- Drives a toothed rack up and down in a 32 mm cylinder, with air at up to 0.7 MPa on either side: 563 N each way, 30 cycles a minute.
- Datum: its lower face.
- Above it sits the rack, on the same axis. The rack's neck is 10.96 mm across and enters 3.5 mm. Its end carries a 9 × 1 mm O-ring and an M5 thread 11 mm deep.
- A 2 mm rubber bumper lies on the upper face, which is 10 mm above the datum.
- It carries a two-lobe seal, 32 × 24 × 3 mm, and below that a split magnet ring, 31 × 24 × 3 mm.
- The cap below has a well 16 mm across and 3 mm deep.
- The rack can tilt and carry the piston about 0.2 mm sideways.
- Needed: 1,500 a year.

Only the seal should touch the cylinder. At 31.3 mm the piston has 0.35 mm of room on each side, more than the 0.2 mm that the rack's tilt can use.

It is turned from 6061-T6 and hard anodised. Two grooves with 24 mm floors take magnet and seal, 3.2 and 3.3 mm wide, with a 1.1 mm land between them.

The rack's neck sits in an 11 mm socket, whose mouth opens at 20° so that the O-ring is not cut. An M5 × 12 bolt comes from below through a 10 mm well, 4 mm deep. That leaves a 2.5 mm web and puts 9.5 mm of bolt into the rack. The downward stroke pulls through this web: 563 / (π × 8.5 × 2.5) = 8 MPa of shear. The bolt's head stands 1 mm proud, into the cap's well.

CAD program (build123d, mm):

```python
"""Piston."""

from math import radians, tan
from build123d import *

EDGE = 0.3  # edge break and lead-in of seats
RAMP_ANGLE = 20  # ISO 3601-2 lead-in for a seal; each mouth is wider than its seal as fitted
RAMP_TAPER = 2 * tan(radians(RAMP_ANGLE))  # on the diameter, for each mm of length
BORE_D = 32
PISTON_D, PISTON_END_D, PISTON_H = 31.3, 30, 10  # clear of the bore when the rack cocks in its guide
PISTON_CORE_D = 24
MAGNET_GROOVE_Z, MAGNET_GROOVE_W = 1.2, 3.2
SEAL_GROOVE_Z, SEAL_GROOVE_W = 5.5, 3.3
BOLT_HOLE_D, BOLT_WELL_D, BOLT_WELL_DEPTH = 5.3, 10, 4  # the rest of the bolt's head has room in the cap's well
SOCKET_D, SOCKET_DEPTH, SOCKET_RAMP = 11, 3.5, 1


def half_section(*corners):
    """Half the section of a round shape about Z, through (diameter, z) corners."""
    with BuildSketch(Plane.XZ) as section:
        Polygon(*[(d / 2, z) for d, z in corners], align=None)
    return section.sketch


def band(inner_d, outer_d, z, width):
    """The section of a ring or groove about Z."""
    return half_section((inner_d, z), (outer_d, z), (outer_d, z + width), (inner_d, z + width))


def rims(builder, *circles):
    """The round edges about Z at these (diameter, z)."""
    return [edge for edge in builder.edges().filter_by(GeomType.CIRCLE)
            if any(abs(2 * edge.radius - d) < 1e-4 and (edge.arc_center - Vector(0, 0, z)).length < 1e-4 for d, z in circles)]


def mouth(at, outward):
    return Plane(origin=at, z_dir=outward).location


with BuildPart() as piston:
    revolve(half_section(
        (0, 0), (PISTON_END_D, 0), (PISTON_END_D, MAGNET_GROOVE_Z), (PISTON_D, MAGNET_GROOVE_Z),
        (PISTON_D, PISTON_H), (0, PISTON_H)), Axis.Z)
    revolve(band(PISTON_CORE_D, BORE_D, MAGNET_GROOVE_Z, MAGNET_GROOVE_W), Axis.Z, mode=Mode.SUBTRACT)
    revolve(band(PISTON_CORE_D, BORE_D, SEAL_GROOVE_Z, SEAL_GROOVE_W), Axis.Z, mode=Mode.SUBTRACT)
    with Locations(mouth((0, 0, 0), (0, 0, -1))):
        CounterBoreHole(BOLT_HOLE_D / 2, BOLT_WELL_D / 2, BOLT_WELL_DEPTH)
    # Socket for the rack's neck and its O-ring
    revolve(half_section(
        (0, PISTON_H - SOCKET_DEPTH), (SOCKET_D, PISTON_H - SOCKET_DEPTH), (SOCKET_D, PISTON_H - SOCKET_RAMP),
        (SOCKET_D + SOCKET_RAMP * RAMP_TAPER, PISTON_H), (0, PISTON_H)), Axis.Z, mode=Mode.SUBTRACT)
    chamfer(rims(piston, (PISTON_END_D, 0), (BOLT_WELL_D, 0), (PISTON_D, PISTON_H)), EDGE)

result = piston.part
```
